Design the piece that carries a robot's camera above its screen and comes away together with the camera, because behind it lies the way to the computer.

Two struts, each 7 mm thick with inner faces 45 mm apart, offer flat backs in one plane that leans back 15°. Take that plane as zero, the lens axis as centre, and measure up and down along it. The backs end 20 mm below the axis. Each strut has a 3.2 mm hole from the side, 40 mm below the axis and 4.5 mm in front of the plane, for 2.9 × 13 mm tapping screws.

The camera board is 32 mm wide and reaches from 14 above to 20 below the axis. Its two holes, for 2 × 8 mm tapping screws, are 28 mm apart and 17 below the axis. A cable socket 9 mm wide stands 5 mm out of its back, 8 to 12 mm below the axis. Somebody focusing the lens may push with 5 N. 20 a year.

The struts offer two flat backs, so the bracket is a plate across them: 60 wide, 46 high and 3 mm thick. It is printed in PLA on its back, with every boss pointing up.

A push on the lens tips the plate away from the struts, and the side screws hold it. 5 N, 35 mm above their lugs, gives 175 N·mm on 60 × 3² / 6 = 90 mm³, about 2 MPa.

Two lugs reach forward between the struts and take the side screws in 2.3 mm pilot holes, so two screws release everything. The board sits 3.4 mm off the plate on two bosses at its holes and two plain rests near the axis. Its socket is 5 mm deep, so a 14 × 10 mm window lets socket and lead through. The 1.6 mm pilot holes are drilled right through boss and plate, 6.4 mm, which is what an 8 mm screw needs after a 1.6 mm board.

The model, in build123d:

```python
"""Camera bracket. Rests on the struts' backs; two screws from the sides release it with the camera."""

from build123d import *

X = Vector(1, 0, 0)
Z = Vector(0, 0, 1)
SIDES = (1, -1)  # right, then left, seen from the front
CUT, UPWARD = Mode.SUBTRACT, (Align.CENTER, Align.CENTER, Align.MIN)
PILOT = 2.3
SMALL_PILOT = 1.6
LEAD_IN = 0.4
STRUT_X = 26
STRUT_T = 7
CAMERA_GAP = 3.4
CAMERA_HOLES = [(s * 14, -17) for s in SIDES]
BRACKET_W = 60
BRACKET_TOP = -1
BRACKET_LOW = -47
BRACKET_T = 3
BRACKET_SCREW, BRACKET_LUG = (-40, 4.5), 8.6


def facing(at, out, along=None):
    """A place whose z points out of the work."""
    return Location(Plane(origin=at, x_dir=along, z_dir=out))


def span(u0, u1, v0, v1, r=0):
    """A rectangle between its sides."""
    with BuildSketch(mode=Mode.PRIVATE) as shape:
        with Locations(((u0 + u1) / 2, (v0 + v1) / 2)):
            Rectangle(abs(u1 - u0), abs(v1 - v0))
        if r:
            fillet(shape.vertices(), r)
    return shape.sketch


def holes(table, tip=0):
    """Cuts flat-bottomed holes (mouth, direction, diameter, depth) in the part that is being built."""
    for at, way, d, depth in table:
        with Locations(facing(at, way)):
            Cylinder(d / 2, depth, align=UPWARD, mode=CUT)
            if tip:
                with Locations((0, 0, depth)):
                    Cone(d / 2, 0, tip * d, align=UPWARD, mode=CUT)


def drill(table):
    """The same, ending in the point of a 118 degree drill."""
    holes(table, 0.3)


BRACKET_DRILLED = [((x, y, CAMERA_GAP), -Z, SMALL_PILOT, CAMERA_GAP + BRACKET_T) for x, y in CAMERA_HOLES]

half, (screw_y, _) = STRUT_X - STRUT_T / 2, BRACKET_SCREW
with BuildPart() as bracket:
    with BuildSketch():
        add(span(-BRACKET_W / 2, BRACKET_W / 2, BRACKET_LOW, BRACKET_TOP, 1))
        add(span(-7, 7, -15, -5, 2), mode=CUT)  # the camera's lead passes here
    extrude(amount=-BRACKET_T)
    with BuildSketch():  # lugs between the struts
        for s in SIDES:
            add(span(s * (half - BRACKET_LUG), s * half, screw_y - 5, screw_y + 5))
    extrude(amount=BRACKET_LUG)
    chamfer(bracket.edges().group_by(Axis.Z)[-1], 2 * LEAD_IN)
    holes([((s * half, *BRACKET_SCREW), X * -s, PILOT, 7.5) for s in SIDES])
    with BuildSketch():  # two bosses and two rests for the camera
        with Locations(CAMERA_HOLES + [(s * 12, BRACKET_TOP - 4) for s in SIDES]):
            Circle(2.8)
    extrude(amount=CAMERA_GAP)
    drill(BRACKET_DRILLED)

result = bracket.part
```
